Design the hand-held member of wafer tweezers, 2,000 a year: it carries both jaws, rests at least 18 mm open at the tips, closes with at most 12 N a side from fingers kept behind a 50 mm dip line, and grips wafers 0.28 to 0.525 mm thick. Measured from the tips and the centre line, a 6 mm cross pin lies at 57 mm, square to that line; its dog point, 4 mm across and 2.3 mm long, bears 17.5 mm to the near side, followed by 7 mm of M6 x 0.75 thread, and its plain end reaches 21 mm to the far side, from which it is inserted. The near jaw holds the pin and the far jaw slides on it, tilting up to 7° with the pin's outer end leaning toward the hand, while the tips stay within 1 mm sideways in strong acids, alkalis and solvents up to 120 °C, with no undrained cavity.

The liquids rule out metal and most plastics, so this is solid PTFE, milled from plate as one U, 11.5 mm thick. The bend and rear arms are the spring: at 10 mm wide they let the tips close with about 6.5 N at mid-waist and 11 N at the rear.

The tips rest 21 mm apart. Shoulders about 61 mm behind them check the fingers. Each tip is bevelled to a 0.4 mm edge, thinner than the thickest wafer only.

The near jaw has a blind seat, 8.3 mm deep, with at least 1.7 mm of floor left. The tapped diameter stops 1.1 mm above that floor, and a 2 mm drain opens the space round the dog point.

The far jaw's guide is 6.5 mm across the thickness, which limits sideways play to 0.25 mm each way. It flares 7.6° toward the bend, more than the pin's tilt. The seat is cut straight through it.

Inside corners have radii of 7 mm or more, so a 12 mm cutter can follow them.

The part in CadQuery (millimetres):

```python
"""Body."""

from math import asin, atan2, cos, hypot, sin
import cadquery as cq

LENGTH = 200
WIDTH = 42
THICKNESS = 11.5
OPENING = 21
TIP_WIDTH = 4
SHOULDER = cq.Vector(63, 20)
WAIST_FRONT = cq.Vector(73, 17.5)
WAIST_REAR = cq.Vector(124.5, 16.2)
HIP = cq.Vector(141, WIDTH / 2)
THROAT = cq.Vector(127, 7.6)
BEND_RADIUS = 18
SPRING_WIDTH = 10  # bend and rear arms; sets the closing force
SHOULDER_RADIUS = 20
CORNER_RADIUS = 7
EDGE_RADIUS = 1
CONE_START, CONE_START_RADIUS = -1, 5.8
CONE_END, CONE_END_RADIUS = 63, 7.9
TIP_HEIGHT = 9.2
TAPER_LENGTH = 18
TIP_LAND = 0.4  # thinner than a 100 mm wafer
BEVEL_LENGTH = 4
PIN_X = 57
PIN_DIAMETER = 6
PITCH = 0.75  # M6 fine, which locks itself even in PTFE
SEAT_FLOOR = -17.5  # y of the seat's flat floor
DOG_LENGTH = 2.3
DRAIN_DIAMETER = 2  # vents and rinses the room round the dog point, from the underside
GUIDE_DIAMETER = 6.5  # its round mouth, and its width across the thickness, which keeps the tips in line
GUIDE_X = PIN_X + 0.15  # the pin drifts toward the bend on closing
GUIDE_FLARE = 1.5  # it lengthens outward by this much, as the pin tilts on closing
BREAKOUT = 0.5  # the guide's cut runs this far past each face
MID = THICKNESS / 2
TAP_DRILL = PIN_DIAMETER - PITCH
THREAD_END = SEAT_FLOOR + 1.5 * PITCH  # y at which the tap stops
DRAIN = cq.Vector(PIN_X, SEAT_FLOOR + DOG_LENGTH / 2)
TIP = cq.Vector(0, OPENING / 2)
TIP_BACK = TIP + cq.Vector(0, TIP_WIDTH)
BEND = cq.Vector(LENGTH - BEND_RADIUS, 0)
SPLAY = atan2(HIP.y, BEND.x - HIP.x) - asin(BEND_RADIUS / hypot(HIP.y, BEND.x - HIP.x))
ACROSS = cq.Vector(sin(SPLAY), cos(SPLAY))
JAW_PLANE = cq.Plane(TIP_BACK, SHOULDER - TIP_BACK, cq.Vector(0, 0, 1))


def face_y(x):
    """The gripping face of the far arm at x."""
    return TIP.y + (THROAT.y - TIP.y) * x / THROAT.x


def back_y(x):
    """The back of the far jaw at x."""
    return TIP_BACK.y + (SHOULDER.y - TIP_BACK.y) * x / SHOULDER.x


GUIDE_MOUTH, GUIDE_BACK = face_y(PIN_X) - BREAKOUT, back_y(PIN_X) + BREAKOUT


def body_blank():
    """The U as it lies on the plate, with square tips."""
    inner_radius = BEND_RADIUS - SPRING_WIDTH
    knee = HIP - ACROSS * SPRING_WIDTH
    arm = [(p.x, p.y) for p in (
        BEND + ACROSS * inner_radius, knee, THROAT, TIP, TIP_BACK, SHOULDER,
        WAIST_FRONT, WAIST_REAR, HIP, BEND + ACROSS * BEND_RADIUS)]
    near_arm = [(x, -y) for x, y in reversed(arm)]
    blank = (
        cq.Workplane("XY")
        .polyline(arm)
        .threePointArc((LENGTH, 0), near_arm[0])
        .polyline(near_arm[1:], includeCurrent=True)
        .threePointArc((LENGTH - SPRING_WIDTH, 0), arm[0])
        .close()
        .extrude(THICKNESS)
    )
    for corner, radius in ((SHOULDER, SHOULDER_RADIUS), (WAIST_FRONT, SHOULDER_RADIUS),
                           (WAIST_REAR, CORNER_RADIUS), (knee, CORNER_RADIUS)):
        for y in (corner.y, -corner.y):
            blank = blank.edges(cq.selectors.NearestToPointSelector((corner.x, y, MID))).fillet(radius)
    return blank


def tip_bevels():
    """The corners that come off the square tips."""
    bevel = (
        cq.Workplane("XY")
        .polyline([(0, TIP.y + TIP_LAND), (BEVEL_LENGTH, back_y(BEVEL_LENGTH)), (0, WIDTH / 2)])
        .close()
        .extrude(THICKNESS)
    )
    return bevel.union(bevel.mirror("XZ"))


body = body_blank().faces("|Z").edges("not <X").fillet(EDGE_RADIUS)

# Rounded backs of the jaws, running out before the shoulders
cone_plane = cq.Plane(JAW_PLANE.toWorldCoords((0, -MID, MID)), JAW_PLANE.xDir, JAW_PLANE.yDir)
back = (
    cq.Workplane(cone_plane)
    .polyline([(CONE_START, CONE_START_RADIUS), (CONE_END, CONE_END_RADIUS),
               (CONE_END, THICKNESS), (CONE_START, THICKNESS)])
    .close()
    .revolve(180, (0, 0), (1, 0))
)
body = body.cut(back).cut(back.mirror("XZ"))

# Tips thinned from both faces
for side in (1, -1):
    taper = (
        cq.Workplane("XZ", origin=(0, 0, MID))
        .polyline([(0, side * TIP_HEIGHT / 2), (TAPER_LENGTH, side * MID), (0, side * MID)])
        .close()
        .extrude(WIDTH / 2, both=True)
    )
    body = body.cut(taper)

# Bevels that slip under a flat sample
body = body.cut(tip_bevels())

# Guide: a drilled hole, flared toward the bend
body = body.cut(
    cq.Workplane("XY", origin=(0, 0, MID))
    .polyline([(GUIDE_X, GUIDE_MOUTH), (GUIDE_X + GUIDE_FLARE, GUIDE_BACK), (GUIDE_X, GUIDE_BACK)])
    .close()
    .extrude(GUIDE_DIAMETER / 2, both=True)
)
mouth = cq.Face.makeFromWires(
    cq.Wire.makeCircle(GUIDE_DIAMETER / 2, cq.Vector(GUIDE_X, GUIDE_MOUTH, MID), cq.Vector(0, 1, 0))
)
for flare in (0, GUIDE_FLARE):
    way = cq.Vector(flare, GUIDE_BACK - GUIDE_MOUTH, 0)
    body = body.cut(cq.Workplane(obj=cq.Solid.extrudeLinear(mouth, way)))

# Blind seat, drilled and tapped through the guide, and its drain
for diameter, depth in ((TAP_DRILL, -SEAT_FLOOR), (PIN_DIAMETER, -THREAD_END)):
    body = body.cut(cq.Workplane("XZ", origin=(PIN_X, 0, MID)).circle(diameter / 2).extrude(depth))
body = body.cut(cq.Workplane("XY", origin=DRAIN.toTuple()).circle(DRAIN_DIAMETER / 2).extrude(MID))

result = body
```
